This part holds the bearings of a robot's drive wheel, so that the gearbox behind carries no wheel load.

Measure outward along the axle from the inner face of the steel arm that it mounts on. The arm is 12 mm thick with an 80 mm bore; the gearbox's pilot fills the first 3 mm of that bore. The shaft sets the rest: two 6007 bearings (35 × 62 × 14) at 11 to 25 and 33 to 47, and a 45 × 62 × 8 lip seal at 48 to 56. Between the bearings, a spacer of 43 mm outside diameter holds the inner rings 8 mm apart. The shaft's 78 mm flange starts at 58. The wheel's hub turns round all this with a 116 mm hollow, from 25 outward.

The wheel's middle is at 53. It brings 1,500 N upward and, in a tight turn, 900 N sideways at 80 mm radius. Floors are dusty. Build 300 a year.

Everything here is round and must be concentric, so the carrier is turned from 6061-T6 in two set-ups. A pilot of 79.96 mm centres it in the arm's bore from 6 mm on, clear of the gearbox's pilot.

The bearings are only 22 mm apart. The outer one can see (1,500 × 35 + 900 × 80) / 22 = 5,660 N, so a 7 mm wall surrounds it: 76 mm outside, 62 inside.

The outboard seat is tight (K7), and its ring stops against an inner rib. The inboard seat is a sliding fit with 0.2 mm left to the rib, so that ring finds its own place and length tolerances can't squeeze the bearings together. The seal shares the outboard bore.

A 108 mm flange, 10 thick, takes six M6 screws on a 96 mm circle. It ends at 22 mm, before the hub begins, and the hub's hollow turns clear of the screw heads.

The model, in FreeCAD:

```python
"""Bearing carrier."""

import math
import FreeCAD as App
import Part
from FreeCAD import Vector

ARM_T = 12
GEAR_PILOT = 80
WHEEL_BEARING = (35, 62, 14)  # 6007
BEARING_Z = (11, 33)
SEAL_W = 8
SEAL_Z = 48
CARRIER_Z, CARRIER_FLANGE, CARRIER_FLANGE_T, CARRIER_PCD, CARRIER_D = 6, 108, 10, 96, 76
CLEAR = {3: 3.4, 4: 4.5, 5: 5.5, 6: 6.6, 8: 9, 10: 11}


def sin(degrees):
    return math.sin(math.radians(degrees))


def cos(degrees):
    return math.cos(math.radians(degrees))


def circle_of(diameter, count, start=0):
    return [(diameter / 2 * cos(start + 360 * k / count), diameter / 2 * sin(start + 360 * k / count)) for k in range(count)]


def holes(d, points, z, depth):
    """Cutters of holes along z, from z upwards."""
    return [Part.makeCylinder(d / 2, depth, Vector(x, y, z)) for x, y in points]


def turned(profile):
    """Revolves a half section (r, z) about z."""
    points = [Vector(r, 0, z) for r, z in profile]
    face = Part.Face(Part.makePolygon(points + points[:1]))
    return face.revolve(Vector(0, 0, 0), Vector(0, 0, 1), 360)


CARRIER_END = SEAL_Z + SEAL_W
CARRIER_OUTSIDE = [(GEAR_PILOT / 2 - 0.62, CARRIER_Z), (GEAR_PILOT / 2 - 0.02, CARRIER_Z + 0.6), (GEAR_PILOT / 2 - 0.02, ARM_T), (CARRIER_FLANGE / 2, ARM_T), (CARRIER_FLANGE / 2, ARM_T + CARRIER_FLANGE_T),
                   (CARRIER_D / 2, ARM_T + CARRIER_FLANGE_T), (CARRIER_D / 2, CARRIER_END - 1), (CARRIER_D / 2 - 1, CARRIER_END)]
SEAT_R, SLIDE_R = WHEEL_BEARING[1] / 2 - 0.008, WHEEL_BEARING[1] / 2 + 0.015  # the outboard seat is K7; in the inboard one, H7, the ring finds its own place
SPACER_Z = BEARING_Z[0] + WHEEL_BEARING[2]
CARRIER_INSIDE = [(SEAT_R + 1, CARRIER_END), (SEAT_R, CARRIER_END - 1), (SEAT_R, BEARING_Z[1]), (SEAT_R - 3, BEARING_Z[1]), (SEAT_R - 3, SPACER_Z + 0.2),
                  (SLIDE_R, SPACER_Z + 0.2), (SLIDE_R, CARRIER_Z + 1), (SLIDE_R + 1, CARRIER_Z)]

carrier = turned(CARRIER_OUTSIDE + CARRIER_INSIDE)
carrier = carrier.cut(holes(CLEAR[6], circle_of(CARRIER_PCD, 6, 30), ARM_T - 1, CARRIER_FLANGE_T + 2))

result = carrier
Part.show(result)
```
